A pipette's head swivels in this sleeve, clicks into the handle with it and comes off by a twist. Heights are from the shoulder under the head's neck.
- Neck: 12.5 mm across at 0, tapering to 11.5 mm at 47 mm, where a nut's face ends the room. A waist all round it gives sprung catches room to bend in: 0.35 mm deep at 29.5 mm, it runs out at 27.5 and 40.7 mm.
- Handle's socket: 16.3 mm across at its mouth, 18 mm up, and 15.7 mm at 47 mm. It has four windows at 90°, 4.6 mm wide, from 30.5 to 35.5 mm. V-notches in the mouth lead to them.
- Ejector case: a 17.5 mm hole with eight notches, 2.2 mm wide and 19.5 mm across. It rests at 14.6 to 17 mm and comes down 14 mm at any angle. Only then may twisting the head release it, within 30° and at about 400 N mm.
- Downward pull: 25 N from a spring plus 45 N from the thumb.
- Steam at 121 °C; 6,000 a year.

Latching and releasing both need springs, and steam rules out many plastics. Unfilled PEI keeps its stiffness at 121 °C and bends without cracking, so the springs are moulded in. Bore and outside follow the tapers of neck and socket with 0.08 mm of play.

Two catches sit on tongues 6 mm wide, rooted above them. The 70 N pull acts outside the tongues' middle and so presses the catches further into their windows. Pointed tops follow the V-notches, and 45° flanks cam them out in a twist. Entering the socket bends them 0.8 mm over 13 mm: 1.5 × 1.9 × 0.8 / 13² is about 1.3% strain.

Two pawls at the foot, 19.1 mm across, meet the lowered case. Their sloping tops let it push them in until a notch comes round. 400 N mm then puts 22 N sideways on each 6 mm tongue, or about 40 N/mm² at its root.

The ring is 46.8 mm long, which leaves 0.2 mm for it to turn.

The part in FreeCAD (millimetres):

```python
"""Coupling ring. The neck swivels in it. Two sprung catches snap into the socket's windows, and a twist cams them out by their flanks.
Two sprung pawls give way under the lowered case, and take the twist only once it has brought a notch round to them.
The shoulder under the neck, where the brief's heights start, is at z = 94.5 here."""

import FreeCAD as App
import Part
from FreeCAD import Vector
from math import radians, tan

DRAFT = 0.6
PLAY = 0.2
FIT = 0.08
SLOPE = tan(radians(DRAFT))
NECK_D = 11.5
RING_Z, RING_TOP, RING_D, SKIRT_D, SKIRT_TOP = 94.5, 141.5, 15.6, 17.1, 111
NUT_D = 15
LUG_Z = 125
LUG_H = 5
LUG_W = 4.6
LUG_R = 8.8
LUG_FLANK = 45
LUG_ROOT = 138.2
TONGUE_W = 6
SLIT = 1
PAWL_R = 9.55
PAWL_W = 1.6
PAWL_ROOT = 109.5
ORIGIN, AXIS = Vector(0, 0, 0), Vector(0, 0, 1)


def outline(points, y=0):
    """A closed wire through points of (x, z), upright at that y."""
    return Part.makePolygon([Vector(x, y, z) for x, z in [*points, points[0]]])


def turned(profile):
    """A profile of (radius, z) revolved about Z."""
    return Part.Face(outline(profile)).revolve(ORIGIN, AXIS, 360)


def slab(points, thickness):
    """An outline extruded evenly to both sides of the XZ plane."""
    return Part.Face(outline(points, -thickness / 2)).extrude(Vector(0, thickness, 0))


def mirrored(half):
    return [*half, *[(-x, y) for x, y in reversed(half)]]


def flared(d, z):
    """The radius at z of one of the coupling's matching tapers, which is d across at the ring's top."""
    return d / 2 + SLOPE * (RING_TOP - z)


def ring_room():
    """The coupling ring's bore, with a groove behind its tongues on either side."""
    room = turned([(0, RING_Z), (7.45, RING_Z), (7.3, PAWL_ROOT), (6.9, SKIRT_TOP), (6.6, LUG_Z), (5.95, LUG_ROOT), (0, LUG_ROOT)])
    side = (TONGUE_W + 2 * SLIT - PLAY) / 2
    groove = slab(mirrored([(side, RING_Z), (side - SLOPE * (LUG_ROOT - RING_Z), LUG_ROOT)]), RING_D)
    bore = Part.makeCone(flared(NECK_D + FIT, RING_Z), flared(NECK_D + FIT, RING_TOP), RING_TOP - RING_Z, Vector(0, 0, RING_Z))
    return room.common(groove).fuse(bore)


foot, half, skirt = RING_Z + PLAY, LUG_W / 2, SKIRT_D / 2
ring = turned([(0, foot), (skirt, foot), (skirt, SKIRT_TOP), (flared(RING_D, SKIRT_TOP + 0.5), SKIRT_TOP + 0.5), (RING_D / 2, RING_TOP - 0.3), (NUT_D / 2, RING_TOP), (0, RING_TOP)])
ring = ring.cut(ring_room())

# The slits run through both sides
for low, high in ((RING_Z, PAWL_ROOT), (LUG_Z - SLIT, LUG_ROOT)):
    for x in (-TONGUE_W / 2 - SLIT, TONGUE_W / 2):
        ring = ring.cut(Part.makeBox(SLIT, 2 * PAWL_R, high - low, Vector(x, -PAWL_R, low)))
ring = ring.cut(Part.makeBox(TONGUE_W, 2 * PAWL_R, SLIT, Vector(-TONGUE_W / 2, -PAWL_R, LUG_Z - SLIT)))

pawl = slab([(skirt - 0.2, foot), (PAWL_R, foot), (PAWL_R, foot + 2.3), (skirt - 0.2, foot + 5.8)], PAWL_W).rotated(ORIGIN, AXIS, -90)

crest = half - 1.25 / tan(radians(LUG_FLANK))
lug = Part.makeLoft([
    outline(mirrored([(half, LUG_Z - 1), (half, LUG_Z + 1), (0.3, LUG_Z + LUG_H)]), -(LUG_R - 1.25)),
    outline(mirrored([(crest, LUG_Z - 1), (crest, LUG_Z + 1), (0.1, LUG_Z + 1.3)]), -LUG_R),
], True, True)
lug = lug.common(turned([(0, LUG_Z), (LUG_R - 0.75, LUG_Z), (LUG_R, LUG_Z + 0.06), (LUG_R - 0.1, LUG_ROOT), (0, LUG_ROOT)]))  # its underside follows its swing

for angle in (0, 180):
    ring = ring.fuse(pawl.rotated(ORIGIN, AXIS, angle))
    ring = ring.fuse(lug.rotated(ORIGIN, AXIS, angle))

result = ring.removeSplitter()
Part.show(result)
```
